Until the breaker is told to open, this pawl holds its loaded trip lever, and it must let go when a light half-moon shaft turns. With the 8 mm pivot pin as datum, rearward and upward positive, the 8 mm roller that takes the lever's 1,400 N lies at (−33.1, −23.3) mm and runs in a needle bearing of 12 mm outside diameter and 10 mm width, with the load's line 6° off the pivot; the 10 mm half-moon shaft lies at (−45, −5) and stops the pawl from above. A return spring of 0.6 mm wire and 5 mm outside diameter, with hooked ends, hangs from a post at (16, 32.5), spacers on the pivot leave 11.2 mm of width, and 1,500 pawls are needed a year for 10,000 operations each.

The load's small offset does most of the work. At 40.5 mm from the pivot, 6° gives a lever of 4.2 mm, while the tail meets the half-moon shaft 45 mm out. So 1,400 N becomes 1,400 × 4.2 / 45 = 130 N there, and turning the shaft takes little force.

I cut the pawl from 10 mm plate, as wide as the needle bearing, which also fits between the spacers. The tail rubs on the half-moon at every opening, so the steel is case-hardened. The bearing bore is honed after that.

The 12 mm bore sits in a boss of 8.5 mm radius, which leaves 2.5 mm of wall. The tail lies under the half-moon shaft with 0.4 mm of slack, so the shaft can turn back over it freely. On the other side of the pivot a short arm has a 2.5 mm eye for the spring, which draws the tail down again. An eye 10 mm deep wouldn't take the spring, whose hook is only 5 − 2 × 0.6 = 3.8 mm wide inside. So, before hardening, this arm is milled from both faces to a web 2 mm thick in the middle of the width, from 12 mm behind the pivot's centre to the arm's end.

The model, in CadQuery:

```python
"""Opening pawl."""

from math import acos, asin, atan2, cos, degrees, dist, radians, sin
import cadquery as cq


def polar(centre, radius, angle):
    return (centre[0] + radius * cos(radians(angle)), centre[1] + radius * sin(radians(angle)))


def heading(a, b):
    return degrees(atan2(b[1] - a[1], b[0] - a[0]))


PLAY = 0.1
PIN_D = 8
CAMSHAFT = (52, 143)
LATCH_ROLLER = polar(CAMSHAFT, 87, 100)
LATCH_SLACK = 0.4
NEEDLE_BEARING = (12, 10)
EYE_R = 3.5
EYE_D = 2.5
WEB_T, WEB_START = 2, 12  # the web round the eye: its thickness, and where it starts behind the pivot
OPEN_PAWL, OPEN_PAWL_EYE, OPEN_LATCH = (70, 252), (86, 256), (25, 247)
LATCH_D = 10


def side(origin):
    """(y, z) of the product, for a piece whose origin lies at this point; extrudes to the right."""
    return cq.Workplane("YZ", origin=(0, -origin[0], -origin[1]))


def arm(plane, a, ra, b, rb):
    """Two round ends and their tangents."""
    way, spread = heading(a, b), degrees(acos((ra - rb) / dist(a, b)))
    a0, b0, b1, a1 = polar(a, ra, way - spread), polar(b, rb, way - spread), polar(b, rb, way + spread), polar(a, ra, way + spread)
    return (
        plane.moveTo(*a0)
        .lineTo(*b0)
        .threePointArc(polar(b, rb, way), b1)
        .lineTo(*a1)
        .threePointArc(polar(a, -ra, way), a0)
        .close()
    )


def pawl_tail(plane, pivot, latch, slack):
    """The tail that lies under the half-moon of the latch shaft."""
    reach, way = dist(pivot, latch), heading(pivot, latch)
    corner = lambda back, aside: polar(pivot, reach - back, way + degrees(asin(aside / reach)))
    return plane.polyline([
        polar(pivot, 6, way - 90),
        corner(0.5, LATCH_D / 2 + slack),
        corner(1.5, LATCH_D / 2 + 6),
        polar(pivot, 7, way + 90),
    ]).close()


def make_opening_pawl():
    """Of the 1400 N on its roller, a tenth reaches the half-moon."""
    bore, width = NEEDLE_BEARING
    plane = side(OPEN_PAWL)
    roller_arm = arm(plane, OPEN_PAWL, 7, LATCH_ROLLER, bore / 2 + 2.5).extrude(width / 2, both=True)
    eye_arm = arm(plane, OPEN_PAWL, 8, OPEN_PAWL_EYE, EYE_R).extrude(width / 2, both=True)
    tail = pawl_tail(plane, OPEN_PAWL, OPEN_LATCH, LATCH_SLACK).extrude(width / 2, both=True)
    pawl = roller_arm.union(eye_arm).union(tail)
    for centre, d in ((OPEN_PAWL, PIN_D + PLAY), (OPEN_PAWL_EYE, EYE_D), (LATCH_ROLLER, bore)):
        pawl = pawl.cut(plane.pushPoints([centre]).circle(d / 2).extrude(width, both=True))
    for s in (-1, 1):  # milled from both faces, so that the spring's hook goes round the web
        pawl = pawl.cut(cq.Workplane("XY", origin=(s * (width + WEB_T) / 2, WEB_START + 10, 0)).box(width, 20, 20))
    return pawl


result = make_opening_pawl()
```
